Please design the upright that spreads a pivot's load into the side of a tilting firebox. Both sides use it, so 160 a year.

Zero is the pivot's axis, at the inner face of the firebox's 2 mm side wall. The part lies against that wall, whose flat is about 280 wide.

- A round pad of Ø190 passes through the part at zero and is fixed to it.
- The bearing carries 1.8 kN, 173 outside the wall. Tilting adds up to 1,300 N·m about the axis.
- The floor is 314 below. Two 40 mm square ribs on it end against the part, centred 100 to each side.
- A ring plate lies on top, at 458 above.
- Nuts of Ø9 stand 2 mm proud of the wall at 449 above, 62 to each side.
- The floor's insulation and its cover sheet start 47 inward.

It runs hot.

The bearing's offset bends this part out of its plane with 1,800 × 0.173 = 311 N·m. The pad stiffens the middle, so the weakest sections lie just above and below it. If one of them took it all, a flat 6 mm plate, 270 wide, with a section modulus of 1,620 mm³ would see 192 MPa, too near the yield of 304, which falls with heat. Folding a leg inward along each edge raises the modulus to 5,800 mm³ and brings the stress down to 54 MPa.

So it is a channel in 304, laser-cut and folded, 6 thick and 770 long, with legs 42 deep that stay clear of the insulation. Its inside bends have a radius of 9. The width of 270 then leaves 240 flat inside, just enough for the outer edges of both ribs.

The hole is 190.4, for welding the pad in. Two open notches in the top edge, 12 wide and 15 deep, let the wall's nuts through. The part is symmetrical, so it fits either side.

The model, in CadQuery:

```python
"""Side channel. The web's outer face is x = 0."""

import math
import cadquery as cq

SKIN = 2
WEB = 6
BEND = {SKIN: 2, WEB: 9}  # inside radius for each gauge
FLANGE_D = 190
BOX_TOP, BOX_BOTTOM = 466, -316
MOUTH_X, WAIST_Y, SIDE_X, SIDE_Y, BACK_X, BACK_Y = 317, -326, 441, 140, 265, 400
RIM_SCREW_Z = BOX_TOP - 17
FLOOR_Z, RING_Z = BOX_BOTTOM + SKIN, BOX_TOP - SKIN - WEB
SHELL_Z = FLOOR_Z + BEND[SKIN]
CHANNEL_W, CHANNEL_LEG = 270, 42


def rim_screws():
    """Where the two screws on this part's flat of the firebox's wall sit along y; they set its notches."""
    front = -SIDE_Y - SKIN * math.tan(math.atan2(SIDE_X - MOUTH_X, -SIDE_Y - WAIST_Y) / 2)
    back = SIDE_Y + SKIN * math.tan(math.atan2(SIDE_X - BACK_X, BACK_Y - SIDE_Y) / 2)
    return [front + (back - front) * share for share in (0.28, 0.72)]


def block(x, leg, width, radius):
    """Upright block that ends at x, with its two edges there rounded."""
    return (
        cq.Workplane("XY", origin=(x - leg / 2, 0, SHELL_Z))
        .box(leg, width, RING_Z - SHELL_Z, centered=(True, True, False))
        .faces(">X")
        .edges("|Z")
        .fillet(radius)
    )


channel = block(0, CHANNEL_LEG, CHANNEL_W, BEND[WEB] + WEB).cut(
    block(-WEB, CHANNEL_LEG - WEB, CHANNEL_W - 2 * WEB, BEND[WEB])
)
flange_hole = cq.Workplane("YZ").circle((FLANGE_D + 0.4) / 2).extrude(-WEB)

# notches for the rim's nuts
notches = (
    cq.Workplane("YZ")
    .pushPoints([(y, RING_Z) for y in rim_screws()])
    .slot2D(2 * (RING_Z - RIM_SCREW_Z) + 12, 12, 90)
    .extrude(-WEB)
)

result = channel.cut(flange_hole).cut(notches)
```
